- Drain of a drone's spray tank, at the lowest point of its sump. All the liquid leaves here for the pump.
- Datum: the sump's flat underside; z points down, away from the tank.
- Tank: HDPE, 3 mm thick, with a 30 mm hole.
- Strainer: a thimble 23.8 mm across that hangs up into the tank. Its rim, 27 mm across and 1 mm thick, must be held at the free end and come out for cleaning.
- Cap: internal thread 38 × 2 mm, skirt 11 mm deep; carries a hose elbow. It presses a foam ring, 37 mm outside, 24 mm inside and 3 mm thick, on the free end.
- Load: a hand tightens the cap; the hose tugs at it.
- Pesticides, with no leak allowed. 300 a year.

The strainer shapes this part. A 24 mm bore lets its body pass with 0.1 mm all round. A step at the free end, 27.2 mm wide and 1 mm deep, takes its rim flush. The foam ring then lies flat over spigot and rim, seals, and holds the strainer in. With the cap off, the strainer drops into the hand. So does whatever is left in the tank: empty and rinse it first, and wear gloves.

The tank is HDPE and the joint must never leak, so I weld and use the same plastic. At 300 a year, turning from 40 mm rod beats a mould.

The shoulder, from 30 to 35 mm, is spin-welded to the sump: a ring of 255 mm². The 3 mm plug inside it only centres. If it were as wide as its 30 mm hole, it would rub and melt there as it spins. So it is 29.7 mm wide, which leaves 0.15 mm all round. The thread runs from 3.5 to 13 mm, with a plain neck between it and the tank for the tool to run out. With 5.5 mm of wall at that neck, a tug on the hose doesn't bend it.

The part in OpenSCAD (millimetres):

```openscad
// Outlet spigot.

$fn = 96;

TANK_WALL = 3;
OUTLET_D = 38;
OUTLET_PITCH = 2;
OUTLET_H = 13;
OUTLET_RELIEF = 3.5;
OUTLET_PLUG_D = 29.7;  // the plug spins freely in the tank's 30 mm hole
OUTLET_BORE = 24;
STRAINER_RIM_D = 27;
STRAINER_RIM_T = 1;

// A threaded stub, from its free end to the tank's inside. Its shoulder is pressed on the tank's wall and spin-welded; the plug only centres it.
function spigot_outside(d, pitch, height, relief, plug) =
    let (root = d / 2 - 0.75 * pitch)
    [
        [d / 2 - 0.5, height],
        [d / 2, height - 0.5],
        [d / 2, relief],
        [root, relief],
        [root, 0],
        [plug / 2, 0],
        [plug / 2, 0.5 - TANK_WALL],
        [plug / 2 - 0.5, -TANK_WALL]
    ];

OUTLET_OUTSIDE = spigot_outside(OUTLET_D, OUTLET_PITCH, OUTLET_H, OUTLET_RELIEF, OUTLET_PLUG_D);
OUTLET_INSIDE = [
    [OUTLET_BORE / 2, -TANK_WALL],
    [OUTLET_BORE / 2, OUTLET_H - STRAINER_RIM_T],
    [STRAINER_RIM_D / 2 + 0.1, OUTLET_H - STRAINER_RIM_T],
    [STRAINER_RIM_D / 2 + 0.1, OUTLET_H]
];

module spigot() {
    rotate_extrude()
        polygon(concat(OUTLET_OUTSIDE, OUTLET_INSIDE));
}

spigot();
```
